Lower member of a six-rotor cargo drone's hub; 100 a year. Datum: hub centre, x along arm 1, mm.

- Six hinge blocks, 44 wide, every 60°. Each has M3 threads at x 158 and 186, y ±18, and two 5 mm pins at x 157, y ±8.
- Each arm pulls its pins outward with 2.6 kN. It swings down beyond x 197.
- Four cargo lugs, 6 × 22, hang by wider heads at (±111, ±58); 490 N together.
- Leg sockets: M4 at x ±117.7 and ±132.7, y ±77.5 and ±106.5.
- Battery sockets, 36 × 18, at (±36, -108), screws 28 to each side.
- Box hangers: M3 at x ±109, y 0 and ±32.
- Spacers: M3 at x ±68, y -77 and 61. Circuit board: M3 on radius 77 at 30, 150, 210 and 330°.
- Fuse holders, 20 mm neck with a flat 9.4 from its centre: (-88, -26), (88, -26), (88, -60); the flats face 40, 140 and 190°.
- Lead grommets: 22 mm hole at (88, -92), 12 mm at (0, 149).
- Lead clips: M3 at (±141, -51).
- Outdoors, light rain.

The arms' pull decides this plate. 2.6 kN on two 5 mm pins in 3 mm sheet gives 2,600 / (2 × 5 × 3) = 87 MPa of bearing pressure, which 7075-T6 bears easily.

Everything else is a flat pattern of holes, so the plate is laser-cut. Only the twelve pin holes need accuracy. They are reamed in a jig to 5.03 mm, which lets the plate slip over all the pins while leaving almost no play. The screw holes are 3.2 mm, and 4.5 for the legs.

The outline is a hexagon with short ears that end at 196 mm, inside the arms' swing. Its inner corners have 5 mm radii.

The lug slots are 6.4 × 22.4 mm, so a lug drops through until its head rests on the plate and needs no thread to carry cargo. The fuse holders' holes repeat the flat, which keeps a holder from turning with its cap. The edges are brushed and the plate anodised against rain.

CAD program (CadQuery, mm):

```python
"""Bottom plate."""

import math
import cadquery as cq

ARMS = 6
ARM_Z = 490
CLEAR = {3: 3.4, 4: 4.5}
PLATE_T = 3
PLATE_HOLE, EAR_CORNER = 3.2, 1.5
BLOCK_W, BLOCK_H = 44, 44
EAR_ROOT = 191
BELLY_Z = ARM_Z - BLOCK_H / 2 - PLATE_T
BLOCK_SCREWS = [(x, y) for x in (158, 186, 208) for y in (-18, 18)]
BLOCK_DOWELS = [(157, y) for y in (-8, 8)]
PLATE_DOWEL_HOLE = 5.03
PACK_WAY, PACK_WAYS = (38, 20), [(x, -108) for x in (-36, 36)]
SPACERS = [(x, y) for x in (-68, 68) for y in (-77, 61)]
BOARD_HOLE_R, BOARD_HOLE_ANGLES = 77, (30, 150, 210, 330)
FUSES = [(-88, -26, 220), (88, -26, 320), (88, -60, 10)]
HOLDER_THREAD = (20, 9)
HOLDER_FLAT = 9.4
HOLDER_PLAY = 0.15
INLET_WAY = 22
INLET_WAY_AT = (88, -92)
LUG_W = 22
LUG_T = 6
LUG_PLAY = 0.4
LUG_Y = 58
CLIP_AT = (141, -51)
BELLY_EAR = 196
SKID_X = 277
SKID_Z = 17
LEG_Y = 92
SPLAY = 19
LEG_SCREWS = [(x, y) for x in (-5, 10) for y in (-14.5, 14.5)]
SLOPE = math.tan(math.radians(SPLAY))
LEG_TOP_X = SKID_X - (BELLY_Z - SKID_Z) * SLOPE
BOX_X = 114
POST = 10
LUGS = [(s * (BOX_X - LUG_T / 2), t * LUG_Y) for s in (-1, 1) for t in (-1, 1)]
HANGER_TOP_HOLES = (-32, 0, 32)
AERIAL_AT = (0, 149)
COAX_WAY = 12
SOCKET_SCREW = 28


def turned(point, angle):
    c, s = math.cos(math.radians(angle)), math.sin(math.radians(angle))
    return (point[0] * c - point[1] * s, point[0] * s + point[1] * c, *point[2:])


def both_sides(points):
    return [(s * x, y) for s in (-1, 1) for x, y in points]


def on_arms(points):
    return [turned(p, 360 / ARMS * k) for k in range(ARMS) for p in points]


def hub_blank(ear_end):
    half = BLOCK_W / 2
    return (
        cq.Workplane("XY")
        .polyline(on_arms([(EAR_ROOT, -half), (ear_end, -half), (ear_end, half), (EAR_ROOT, half)]))
        .close()
        .extrude(PLATE_T)
        .edges("|Z")
        .filter(lambda e: math.hypot(e.Center().x, e.Center().y) < EAR_ROOT + 3)
        .fillet(5)
        .edges("|Z")
        .filter(lambda e: math.hypot(e.Center().x, e.Center().y) > ear_end)
        .fillet(EAR_CORNER)
    )


LEG_CORNERS = [(s, t) for s in (1, -1) for t in (-1, 1)]
LEG_HOLES = [(s * (LEG_TOP_X + x), t * LEG_Y + y) for s, t in LEG_CORNERS for x, y in LEG_SCREWS]
HANGER_HOLES = [(s * (BOX_X - POST / 2), y) for s in (-1, 1) for y in HANGER_TOP_HOLES]
SOCKET_HOLES = [(x + s * SOCKET_SCREW, y) for x, y in PACK_WAYS for s in (-1, 1)]
BOARD_HOLES = [turned((BOARD_HOLE_R, 0), a) for a in BOARD_HOLE_ANGLES]
CLIP_HOLES = both_sides([CLIP_AT])


def holder_neck(play=0):
    """A flat keeps the fuse holder from turning with its cap."""
    r = HOLDER_THREAD[0] / 2 + play
    flat = HOLDER_FLAT + play
    half = math.sqrt(r**2 - flat**2)
    return (
        cq.Workplane("XY")
        .moveTo(-flat, -half)
        .threePointArc((r, 0), (-flat, half))
        .close()
        .extrude(PLATE_T)
    )


neck = holder_neck(HOLDER_PLAY)
pack_ways = cq.Workplane("XY").pushPoints(PACK_WAYS).rect(*PACK_WAY).extrude(PLATE_T).edges("|Z").fillet(5)
lug_ways = (
    cq.Workplane("XY")
    .pushPoints(LUGS)
    .rect(LUG_T + LUG_PLAY, LUG_W + LUG_PLAY)
    .extrude(PLATE_T)
    .edges("|Z")
    .fillet(LUG_PLAY)
)

plate = hub_blank(BELLY_EAR).cut(pack_ways).cut(lug_ways)
for x, y, bearing in FUSES:
    plate = plate.cut(neck.rotate((0, 0, 0), (0, 0, 1), bearing).translate((x, y, 0)))

plate = (
    plate.faces(">Z")
    .workplane(origin=(0, 0, 0))
    .pushPoints(on_arms(BLOCK_SCREWS[:4]) + SPACERS + HANGER_HOLES + SOCKET_HOLES + BOARD_HOLES + CLIP_HOLES)
    .hole(PLATE_HOLE)
    .pushPoints(on_arms(BLOCK_DOWELS))
    .hole(PLATE_DOWEL_HOLE)
    .pushPoints(LEG_HOLES)
    .hole(CLEAR[4])
    .pushPoints([AERIAL_AT])
    .hole(COAX_WAY)
    .pushPoints([INLET_WAY_AT])
    .hole(INLET_WAY)
)

result = plate
```
